A micro servo's output spindle needs an upper bearing in its plastic cover. Z is measured along the spindle from the cover's top face, upward (mm).
- Spindle: hardened and ground steel, 2.985 diameter, swinging 60 degrees each way, greased.
- Side load: up to 41 N when the servo is blocked with the pushrod square to the horn.
- Below, a 3.5 mm shoulder on the spindle stands at Z -1.8 and may be pulled up against the bearing.
- Above, the horn's underside turns at Z 0.65.
- The cover is moulded round the bearing, in a boss 5.2 across that starts at Z -1.7. The top face round it is 6.6 across.
- It must not pull out of the plastic.
- 200,000 a year, at a toy's price.

A small swinging load at a low price suits a plain bearing, so I turn it from free-cutting C360 brass in one chucking. That keeps the bore true to the outside.

The bore is 3.0 mm, which leaves 0.015 mm of play on the ground spindle. I use the whole height available. The sleeve runs down to Z -1.7 and a 0.5 mm flange adds length above the cover, 2.2 mm in all. The bore's chamfer takes 0.1 mm of that, so the pressure is 41 / (3 × 2.1) = 6.5 MPa, modest for greased brass. This leaves 0.1 mm over the shoulder and 0.15 mm under the horn.

A smooth sleeve could be drawn out by a pull on the horn. Under the flange I cut a groove 0.8 mm wide, down from 4.1 to 3.7 mm, for the plastic to fill. The brass there is still 0.35 mm thick. The lower end of the bore has a 0.1 mm chamfer to lead the spindle in.

The model, in CadQuery:

```python
"""Output bush. Z 0 is the cover's top face; STEP_TOP (that face) and BUSH_FOOT are heights from the servo's base."""

import cadquery as cq

STEP_TOP = 19.25
BUSH_BORE, BUSH_D, BUSH_BREAK = 3, 4.1, 0.1
BUSH_GROOVE_D, BUSH_GROOVE_WIDE = 3.7, 0.8  # the cover is moulded into it
BUSH_FOOT = 17.55
FLANGE_D, FLANGE_H = 5.1, 0.5

sleeve = STEP_TOP - BUSH_FOOT
bush = (
    cq.Workplane("XY")
    .circle(FLANGE_D / 2)
    .extrude(FLANGE_H)
    .faces(">Z")
    .edges()
    .chamfer(BUSH_BREAK)
    .faces("<Z")
    .workplane()
    .circle(BUSH_GROOVE_D / 2)
    .extrude(BUSH_GROOVE_WIDE)
    .faces("<Z")
    .workplane()
    .circle(BUSH_D / 2)
    .extrude(sleeve - BUSH_GROOVE_WIDE)
    .faces("<Z")
    .workplane()
    .cskHole(BUSH_BORE, BUSH_BORE + 2 * BUSH_BREAK, 90)
)

result = bush
```
